Behind a machine tool's saddle, a stainless way cover slides 500 mm to and fro through the enclosure's rear wall. This piece closes the wall round the cover and bears the cover's crown. Heights are from the bed's deck, x from the centre line, in mm.

- Cover: 2 thick sheet. Its sides stand at x ±386 from height 15 to 160, then slope to a flat crown at height 190 between x ±200. In the rear 40 mm the sides reach down only to height 145.
- Wall: the piece lies on its front face. The wall is open within x ±390 up to height 195.
- M6 screws at x ±410, heights 135 and 210, and at x ±300, height 210. They also hold a wiper in front, which reaches down to height 129.
- A motor 130 square, centred at height 30, stands in the opening.
- Coolant and fine chips; no lubrication.
- 120 a year.

Sheet steel rubs here, wet and never greased, so the piece is acetal: it slides dry and hardly swells in coolant. It is cut flat from 8 mm sheet, 850 mm wide and 223 mm high.

The cover passes through an arch-shaped slot. Outside, the slot stands 3 mm off the sheet, and the wiper deals with that gap down to height 129. Lower down it stays open, and at the front end of the stroke, where the sides have left it, so do all 8 mm of the slot. Coolant and fine chips would get through there, so two nylon brush strips cover it on the front face, from height 12 to 127. They are screwed into M4 threads at x ±402, heights 25 and 115. Their bristles reach in to x ±378, across the whole slot; they let the sides through and hold back chips and splashes. Under the crown the plastic comes to within 0.1 mm, so the cover rests there as soon as it sags. The sides get 3 mm of air inside and out, because they needn't guide anything.

A notch 140 mm wide leaves 5 mm round the motor.

The weak point is the part inside the arch. It hangs on the outer frame by two necks only 10 mm high, below the cover's hems. The lower edge therefore stands just 2 mm above the bed's deck, which catches it if a neck gives.

The deck doesn't keep it from tipping, though, and the wall is open behind it. The cover is screwed to the saddle at its front end only, and its 11 kg act 313 mm behind those screws. At the front end of the stroke half of that lies on the crown. At the rear end the piece stands only 129 mm behind the screws, and up to 11 x 313 / 129 = 27 kg press on it. The cover then drags at about 50 N, 181 mm above the necks, which would tip the top some 20 mm and soon break the necks. So two steel angles 60 x 60 x 6, 40 long, stand behind it at x ±250, near the folds on which the crown bears, and are screwed to the deck with M6. The cover hides the front of the piece, so the angles' upper screws come from behind, into M6 threads in the plastic at height 40. Upright slots in the angles allow for the cast deck.

Each angle takes half the drag, 25 N. When the cover moves back, that acts 128 mm above the angle's top; when it moves forward, only the screw holds the plastic, 148 mm below the crown. Even a strip of the plastic no wider than the angle bears that at 25 x 148 / ((40 - 6) x 8² / 6) = 10 N/mm² beside the thread, where acetal yields at about 65, and its top leans only 4 mm back or 7 mm forward, where it has room. The screw sits 20 mm below the angle's top and is pulled hardest when the cover moves back, with 25 x 128 / 20 = 160 N, far less than its thread holds. The bed's designer is asked for two M6 threads in the deck, 12 deep, at x ±250 and 35 mm behind the piece.

CAD program (CadQuery, mm):

```python
"""Cover slide. Here z = 0 is the floor, 500 below the bed's deck."""

import cadquery as cq

SHEET = 2


def symmetric(half):
    """A whole outline from its right half."""
    return half + [(-p[0], *p[1:]) for p in reversed(half)]


def beside(path, gap):
    """The line that runs a gap to the left of a path."""
    ways = [(cq.Vector(*b) - cq.Vector(*a)).normalized() for a, b in zip(path, path[1:])]
    lefts = [cq.Vector(-w.y, w.x) for w in ways]
    mitres = [(a + b) * (1 / (1 + a.dot(b))) for a, b in zip(lefts[:1] + lefts, lefts + lefts[-1:])]
    return [(p[0] + gap * m.x, p[1] + gap * m.y) for p, m in zip(path, mitres)]


CLEARANCE = 6.6  # ISO 273, medium
TAP_M4, TAP_M6 = 3.3, 5  # tap drills

Y_SEAT = 530
SERVO_SQUARE = 130
REAR_COVER_SEAT = 688
REAR_COVER_HALF = 386
REAR_COVER_CROWN = 200
REAR_SKIRT = 515
REAR_COVER = symmetric([(REAR_COVER_HALF, REAR_SKIRT), (REAR_COVER_HALF, 660), (REAR_COVER_CROWN, REAR_COVER_SEAT + SHEET)])  # pitched, to shed chips and coolant
SLIDE_PLATE = 8
WIPER_HALF = 425
WIPER_TOP = 725
BED_DECK = 500
COLUMN_Y = (1520, 2000)
WIPER_SCREWS = symmetric([(410, 635), (410, 710), (300, 710)])
BRUSH_SCREWS = symmetric([(402, 525), (402, 615)])  # M4, for the brush strips over the slot
ANGLE_SCREWS = symmetric([(250, 540)])  # M6 from behind, for the angles that keep the inner part from tipping
BACK_WALL = COLUMN_Y[0] - SHEET  # the front face of the rear wall

foot, under = BED_DECK + 2, beside(REAR_COVER, SHEET + 0.1)
hem = REAR_COVER[0][1] - 3
back = cq.Workplane("XZ", origin=(0, BACK_WALL, 0))

slide = (
    back.moveTo(0, (foot + WIPER_TOP) / 2)
    .rect(2 * WIPER_HALF, WIPER_TOP - foot)
    .extrude(SLIDE_PLATE)
    .edges("|Y")
    .fillet(3)
)

cover_slot = (
    back.polyline([
        (REAR_COVER_HALF + 3, hem),
        *beside(REAR_COVER, -3)[1:-1],
        (-REAR_COVER_HALF - 3, hem),
        (5 - REAR_COVER_HALF, hem),
        (5 - REAR_COVER_HALF, under[1][1] - 2),
        under[3],
        under[2],
        (REAR_COVER_HALF - 5, under[1][1] - 2),
        (REAR_COVER_HALF - 5, hem),
    ])
    .close()
    .extrude(SLIDE_PLATE)
)

servo_bottom, servo_top = BED_DECK - 10, Y_SEAT + SERVO_SQUARE / 2 + 5
servo_opening = (
    back.moveTo(0, (servo_bottom + servo_top) / 2)
    .rect(SERVO_SQUARE + 10, servo_top - servo_bottom)
    .extrude(SLIDE_PLATE)
    .edges("|Y")
    .fillet(5)
)

screw_holes = back.pushPoints(WIPER_SCREWS).circle(CLEARANCE / 2).extrude(SLIDE_PLATE)
brush_threads = back.pushPoints(BRUSH_SCREWS).circle(TAP_M4 / 2).extrude(SLIDE_PLATE)
angle_threads = back.pushPoints(ANGLE_SCREWS).circle(TAP_M6 / 2).extrude(SLIDE_PLATE)

result = slide.cut(cover_slot).cut(servo_opening).cut(screw_holes).cut(brush_threads).cut(angle_threads)
```
